An FPV camera hangs between two pillars in a quadcopter's nose, with one of these on each side. It should damp vibration and let the user set the tilt by hand.

Take the pillar's axis at mid-height as datum. The pillar is 5 mm round and 25 mm long between two decks. A hexagon foot at its lower end is 2 mm high and 6.35 mm over corners. The camera's side face is 7.8 mm inboard of the axis, and its tilt axis is 11.7 mm behind it, at mid-height.

An M2 x 5 screw with a 5 mm wave washer, 0.5 mm thick, goes into a thread 3 mm deep in the camera. The camera weighs only 9 g, but it meets crashes and propeller vibration. 4,000 a year, left and right together.

Damping calls for a soft material, and 4,000 a year pays for a mould, so this is injection-moulded TPU.

A full-height collar slides over the pillar, and the decks trap it. Its bore is 4.85 mm at mid-height, 0.15 mm under the pillar, and opens by 0.5 degrees toward both ends for release. It therefore grips over the middle 17 mm.

Both ends have a 6.5 mm recess for the hexagon foot. With the part symmetrical about mid-height, the same moulding turned over serves the other side.

A web leads from the collar to a cheek 4.5 mm thick and 15 mm high. A 5.4 mm recess takes the washer and most of the screw head and leaves a 2.5 mm floor. The screw then enters the camera by 5 - 0.5 - 2.5 = 2 mm. The collar has a 17 x 4 mm window in front. Slides form the window and the pivot.

CAD program (CadQuery, mm):

```python
"""Camera mount. A collar for the standoff, a slanted web and the camera's cheek. Turned over, it serves the other side."""

import math
import cadquery as cq

STANDOFF_L = 25
FOOT_H = 2
M2_CLEAR = 2.2
NOSE_POST = (17.3, -118.7)
CAMERA_W = 19
PIVOT_Y = -107
DRAFT, COLLAR_R, LEAD_IN = 1, 4.4, 0.4
COLLAR_BORE, BORE_DRAFT, FOOT_ROOM = 4.85, 0.5, 6.5  # a soft collar grips its standoff only near the narrowest place; the plates trap it
CHEEK_T, CHEEK_H, CHEEK_BACK, CHEEK_FLOOR, CHEEK_RECESS = 4.5, 15, 11, 2.5, 5.4
COLLAR_WINDOW = (17, 4)


def belt(*circles):
    """An outline of arcs and their common tangents: (x, y, radius) anticlockwise, the radius negative where the edge is hollow."""
    runs = []
    for (x0, y0, r0), (x1, y1, r1) in zip(circles, circles[1:] + circles[:1]):
        heading = math.atan2(y1 - y0, x1 - x0) + math.asin((r0 - r1) / math.hypot(x1 - x0, y1 - y0))
        out_x, out_y = math.sin(heading), -math.cos(heading)
        runs.append(((x0 + out_x * r0, y0 + out_y * r0), (x1 + out_x * r1, y1 + out_y * r1)))
    sketch = cq.Workplane("XY").moveTo(*runs[0][0])
    for (_, end), (onward, _) in zip(runs, runs[1:] + runs[:1]):
        sketch = sketch.lineTo(*end).tangentArcPoint(onward, relative=False)
    return sketch.close()


CHEEK_X = CAMERA_W / 2 - NOSE_POST[0]


def cheek_opening():
    """The pivot's hole, and the recess for the screw's head."""
    y = PIVOT_Y - NOSE_POST[1]
    hole = cq.Workplane("YZ", origin=(CHEEK_X, y, 0)).circle(M2_CLEAR / 2).extrude(CHEEK_FLOOR)
    recess = (
        cq.Workplane("YZ", origin=(CHEEK_X + CHEEK_FLOOR, y, 0))
        .circle(CHEEK_RECESS / 2)
        .extrude(CHEEK_T, taper=-DRAFT)
    )
    return hole.union(recess)


def collar_window():
    return cq.Workplane("XZ").slot2D(*COLLAR_WINDOW, angle=90).extrude(COLLAR_R + 1, taper=-DRAFT)


def collar_bore(low, high):
    """The bore for a standoff, narrowest at z = 0, with room for the standoff's foot and a lead-in at each end."""
    flare = lambda z: abs(z) * math.tan(math.radians(BORE_DRAFT))

    def end(z):
        floor = z - math.copysign(FOOT_H + 0.2, z)
        mouth = floor - math.copysign(LEAD_IN, z)
        r = COLLAR_BORE / 2 + flare(mouth)
        return [(r, mouth), (r + LEAD_IN, floor), (FOOT_ROOM / 2, floor), (FOOT_ROOM / 2 + flare(z - floor), z), (0, z)]

    return (
        cq.Workplane("XZ")
        .polyline([*reversed(end(low)), (COLLAR_BORE / 2, 0), *end(high)])
        .close()
        .revolve(360, (0, 0, 0), (0, 1, 0))
    )


back, outer = PIVOT_Y + CHEEK_BACK - NOSE_POST[1], CHEEK_X + CHEEK_T
cheek = belt((0, 0, 3.5), (outer + 2, 8.5, -2), (outer - 1, back - 1, 1), (CHEEK_X + 1, back - 1, 1), (CHEEK_X + 2, 7.5, 2))
collar = cq.Workplane("XY").circle(COLLAR_R).extrude(STANDOFF_L / 2, taper=DRAFT)

result = (
    cheek.extrude(CHEEK_H / 2, taper=DRAFT)
    .union(collar)
    .mirror("XY", union=True)
    .cut(cheek_opening())
    .cut(collar_window())
    .cut(collar_bore(-STANDOFF_L / 2, STANDOFF_L / 2))
)
```
